To set a robot's forearm to its zero by eye, a pointer turns with the forearm past a mark on the fixed housing; 300 are needed a year. Measured forward from the output face of the roll reducer, the turning flange has a flat 73 mm from the axis and 34.4 mm wide, running from −4 to 18, with two M4 threads at 8, each 10 mm to one side of the middle. The fixed reducer case, painted white and 145 mm across with a scribed line, fills −32 to −12, and behind it the housing is 150 mm across and must not be touched through half a turn either way.

The pointer must bridge from the flange to the scribed line without touching anything fixed. A flat plate does it, because the flange's seat lies at radius 73 and the reducer case ends at 72.5, so the tongue passes 0.5 mm above it.

The tongue reaches 31 mm back from the screws. It ends 9 mm short of the housing, whose radius of 75 would otherwise be in its way, and leaves that much of the line in view. Its foot is 34 mm wide, nearly the full width of the flat.

It is 5 mm S235, laser-cut, tumbled and blackened, which stands out against white paint. The tip is 9 mm wide and is centred on the line by eye. An error of 0.5 mm is 0.4°, enough to find the right turn but not to calibrate.

CAD program (CadQuery, mm):

```python
"""Roll index. A pointer that is read against the line on the roll reducer's case.

The origin is on the flange's flat, midway between the screws and 8 mm ahead of the reducer's output face; X points forward and Z outward.
"""

import cadquery as cq

CLEARANCE = {3: 3.4, 4: 4.5, 5: 5.5, 6: 6.6, 8: 9, 10: 11, 12: 13.5}

INDEX_SCREWS = ((0, -10), (0, 10))
INDEX_THICK = 5

index = (
    cq.Workplane("XY")
    .polyline([(8, -17), (8, 17), (-8, 17), (-8, 6), (-31, 4.5), (-31, -4.5), (-8, -6), (-8, -17)])
    .close()
    .extrude(INDEX_THICK)
)
index = index.edges("|Z").filter(lambda e: abs(e.Center().y) > 16).fillet(2)
index = index.edges("|Z").filter(lambda e: abs(e.Center().y) < 7).fillet(3)
index = (
    index.faces(">Z")
    .workplane(origin=(0, 0, 0))
    .pushPoints(INDEX_SCREWS)
    .hole(CLEARANCE[4])
)

result = index
```
